- Covers the left side of a scrubbing robot, and comes off for work on its battery and electronics.
- Datum: y rearward, z above the floor, x out from the middle.
- The side leans in 3°; its outer face is at x 328 at z 205.
- Stands on a base plate, top at z 205, with 5.5 mm holes at x 308, y −150 and 60.
- Above, it is held at y −201 and 87, z 674, by M5 screws through 14 mm spacers.
- Front neighbour: a corner panel that ends at y −255.
- Rear neighbour: a tank whose front edge runs up from (y 224, z 205) to (224, 433), then to (127, 735).
- Upper neighbour: a shoulder recess that ends at z 790.
- Knocks from carts, splashes, hands on its edges. 300 a year.

A large, nearly flat cover that gets knocked is a job for sheet metal: 2 mm aluminium 5052, laser-cut and bent, about 1.3 kg, and no mould to pay for. Powder coat gives the colour, and the edges are broken first because hands grip them.

The lower edge turns in by some 30 mm as a foot that stands on the base plate. It stiffens the long edge and carries two pressed-in M5 nuts, so these screws come from below, out of sight. Only the two upper screws show.

The front edge at y −253 leaves a 2 mm seam. The rear edge follows the tank's slanted front, and the top ends at z 722, well inside the recess, so that fingers get behind it. Radii of 62, 85 and 150 mm take the sharp corners off the outline.

The model, in FreeCAD:

```python
"""Left side cover."""

import math
import FreeCAD as App
import Part
from FreeCAD import Vector


def tan(degrees):
    return math.tan(math.radians(degrees))


def sin(degrees):
    return math.sin(math.radians(degrees))


def cos(degrees):
    return math.cos(math.radians(degrees))


CLEAR = {3: 3.4, 4: 4.5, 5: 5.5, 6: 6.6, 8: 9}  # clearance holes
BODY_Z = 205  # lower edge of the body, top of the base plate
SIDE_X, SIDE_LEAN = 328, 3


def side_x(z):
    return SIDE_X - (z - BODY_Z) * tan(SIDE_LEAN)


def wall_plane(origin, turn, lean):
    """A wall seen from outside: x along it, y up it, z outward. turn is 0 at the front and 90 at the left side."""
    along = Vector(cos(turn), sin(turn), 0)
    outward = Vector(sin(turn) * cos(lean), -cos(turn) * cos(lean), sin(lean))
    return App.Placement(origin, App.Rotation(along, outward.cross(along), outward, "ZXY"))


SIDE = wall_plane(Vector(SIDE_X, 0, BODY_Z), 90, SIDE_LEAN)


def on_side(y, z, depth=0):
    return SIDE.multVec(Vector(y, (z - BODY_Z) / cos(SIDE_LEAN), -depth))


def rounded(points, radii):
    """A polygon with one radius for each corner."""
    points = [Vector(*p) for p in points]
    corners = []
    for before, point, after, r in zip(points[-1:] + points[:-1], points, points[1:] + points[:1], radii):
        if r:
            way_in = (point - before).normalize()
            way_out = (after - point).normalize()
            half = way_in.getAngle(way_out) / 2
            reach = r * math.tan(half)
            middle = point + (way_out - way_in).normalize() * (r / math.cos(half) - r)
            corners.append((point - way_in * reach, middle, point + way_out * reach))
        else:
            corners.append((point, None, point))
    edges = []
    for (start, middle, end), following in zip(corners, corners[1:] + corners[:1]):
        if middle is not None:
            edges.append(Part.Arc(start, middle, end).toShape())
        edges.append(Part.LineSegment(end, following[0]).toShape())
    return Part.Face(Part.Wire(edges))


def strip(points, thick, radius):
    """The section of a bent sheet: its middle runs through the points, and each bend has that inside radius."""
    points = [Vector(*p) for p in points]
    ways = [(b - a).normalize() for a, b in zip(points, points[1:])]
    radii = [0] + [radius] * (len(points) - 2) + [0]
    left, right = [], []
    for point, before, after, r in zip(points, [ways[0]] + ways, ways + [ways[-1]], radii):
        out = Vector(-before.y - after.y, before.x + after.x, 0) * (thick / 2 / (1 + before.dot(after)))
        turn = before.cross(after).z
        left.append((point + out, r and r + thick * (turn < 0)))
        right.append((point - out, r and r + thick * (turn > 0)))
    corners = right + left[::-1]
    return rounded([p for p, r in corners], [r for p, r in corners])


def extrude_both(face, amount, place):
    """Extrude a face drawn in XY by the amount each way, then put it in place."""
    solid = face.translated(Vector(0, 0, -amount)).extrude(Vector(0, 0, 2 * amount))
    return solid.transformed(place.toMatrix())


def holes(d, places, axis, deep):
    """Through holes along the axis, centred on each place."""
    return [Part.makeCylinder(d / 2, deep, p - axis * (deep / 2), axis) for p in places]


COVER_FRONT_Y, COVER_TOP_Z, COVER_REAR = -253, 722, ((125, 722), (222, 426), (219, BODY_Z))
COVER_SCREWS, COVER_SCREW_Z = (-201, 87), 674
COVER_T = 2

COVER_FOOT_X = 297
CLINCH_D = 6.4
COVER_FOOT_SCREWS = ((308, -150), (308, 60))

x, z = side_x(BODY_Z + COVER_T / 2) - COVER_T / 2 / cos(SIDE_LEAN), BODY_Z + COVER_T / 2
outline = [(COVER_FRONT_Y, BODY_Z - 20), (COVER_REAR[2][0], BODY_Z - 20), (COVER_REAR[2][0], BODY_Z + 20), *COVER_REAR[1::-1], (COVER_FRONT_Y, COVER_TOP_Z)]

XZ = App.Placement(Vector(0, 0, 0), App.Rotation(Vector(1, 0, 0), 90))
section = strip([(COVER_FOOT_X, z, 0), (x, z, 0), (x - 600 * tan(SIDE_LEAN), z + 600, 0)], COVER_T, COVER_T)
sheet = extrude_both(section, 300, XZ)

shape = rounded([(y, z - BODY_Z, 0) for y, z in outline], [0, 0, 0, 150, 85, 62])
cover = sheet.common(extrude_both(shape, 60, SIDE))

outward = Vector(cos(SIDE_LEAN), 0, sin(SIDE_LEAN))
cover = cover.cut(
    holes(CLEAR[5], [on_side(y, COVER_SCREW_Z) for y in COVER_SCREWS], outward, 10)
    + holes(CLINCH_D, [Vector(*p, BODY_Z) for p in COVER_FOOT_SCREWS], Vector(0, 0, 1), 10)
)

result = cover.removeSplitter()
Part.show(result)
```
